Visitors of all builds strap a calf into a running-blade frame for a few minutes each. This is the padding round the calf.

- Calves are 320 to 420 mm round; one pad must suit them all without parts being swapped.
- The calf pushes 500 N forwards or backwards.
- Behind the calf a nylon shell, 80 mm tall and 3.8 mm thick, covers 76° and presses into the pad's outer side.
- Over pad and shell lies a 1 mm fabric cover.
- A 1 mm tape binds the edges of pad and cover all round, on both faces.
- Round the cover runs a strap 50 mm wide, which holds the ends shut and takes the push forwards.
- The ends must not leave a gap or a hard step at the front of the leg.
- It must open wide enough for the leg to enter.
- 40 a year, with no moulds.

One size for all calves means ends that slide over each other. The foam's inner face is about 445 mm long, so it still laps by some 25 mm on the thickest calf and by about 125 mm on the slimmest. One end is shaped to dip inwards and run on under the other for 45°, which keeps the step gentle.

At 100 mm tall, the pad stands 10 mm past the shell above and below. Backwards, the calf's push is met where the shell backs the pad, about 90 mm wide and 80 mm tall: 500 N / (90 × 80 mm²) = 0.07 MPa. Forwards, the strap backs it, and the slimmest calf, 320 mm / π = 102 mm across, presses hardest: 500 N / (102 × 50 mm²) = 0.10 MPa. The pad is 8 mm thick, so about 4 mm of foam is left where the shell presses in.

It is cut as a plain strip from sheet and rolled hot to this shape. The rolled foam keeps its curve but opens by hand, and no mould is needed.

The part in FreeCAD (millimetres):

```python
"""Cuff pad."""

import math
import FreeCAD as App
import Part
from FreeCAD import Vector

PRINT_PLAY = 0.3
CUFF_R = 74
CUFF_H = 100
FOAM_T, COVER_T, CUFF_SPLIT, TUCK_R = 8, 1, 4, 50
CUFF_LAP = 45  # degrees that the near end runs on under the far one: it slides, for calves of 320 to 420 round
BINDING_T = 1


def direction(degrees):
    return Vector(math.cos(math.radians(degrees)), math.sin(math.radians(degrees)), 0)


class Track:
    """A line in the XY plane, of straights and tangent arcs (radius, degrees; left is positive). Offsets count to its left."""

    def __init__(self, start, heading, legs):
        self.legs, self.length, point = [], 0, Vector(start)
        for leg in legs:
            radius, turn = leg if isinstance(leg, tuple) else (0, 0)
            run = radius * math.radians(abs(turn)) if turn else leg
            self.legs.append((self.length, run, turn, point, heading))
            self.length += run
            point, heading = self.point(self.length), heading + turn

    def _leg(self, s):
        return next((leg for leg in reversed(self.legs) if s >= leg[0]), self.legs[0])

    def heading(self, s):
        begin, run, turn, _, heading = self._leg(s)
        return heading + turn * (s - begin) / run

    def left(self, s):
        return direction(self.heading(s) + 90)

    def point(self, s, offset=0):
        begin, run, turn, point, heading = self._leg(s)
        half = math.radians(turn * (s - begin) / run / 2)
        chord = (s - begin) * (math.sin(half) / half if half else 1)
        return point + direction(heading + math.degrees(half)) * chord + self.left(s) * offset

    def spans(self, s0, s1):
        cut = [(max(s0, begin), min(s1, begin + run), turn) for begin, run, turn, *_ in self.legs]
        return [span for span in cut if span[1] - span[0] > 1e-6]

    def edges(self, offset, s0, s1):
        ends = [([self.point(s, offset) for s in (a, (a + b) / 2, b)], turn) for a, b, turn in self.spans(s0, s1)]
        return [Part.Arc(*p).toShape() if turn else Part.LineSegment(p[0], p[2]).toShape() for p, turn in ends]

    def band(self, low, high, s0=0, s1=None):
        s1 = self.length if s1 is None else s1
        near, far = [Part.LineSegment(self.point(s, low), self.point(s, high)).toShape() for s in (s0, s1)]
        return Part.Face(Part.Wire(self.edges(low, s0, s1) + [far] + self.edges(high, s0, s1)[::-1] + [near]))


PAD_WALL = FOAM_T + COVER_T
LAP_R = CUFF_R - PAD_WALL - 2 * BINDING_T - PRINT_PLAY
TUCK = math.degrees(math.acos((LAP_R - TUCK_R) / (CUFF_R - TUCK_R)))
CUFF = Track(direction(CUFF_SPLIT) * CUFF_R, CUFF_SPLIT + 90,
             [(CUFF_R, 360 - TUCK), (TUCK_R, TUCK), (CUFF_R - TUCK_R) * math.sin(math.radians(TUCK)), (LAP_R, CUFF_LAP)])
PAD_SPAN = (BINDING_T, CUFF.length - BINDING_T)

profile = CUFF.band(COVER_T, PAD_WALL, *PAD_SPAN)
pad = profile.translated(Vector(0, 0, -CUFF_H / 2)).extrude(Vector(0, 0, CUFF_H))

result = pad
Part.show(result)
```
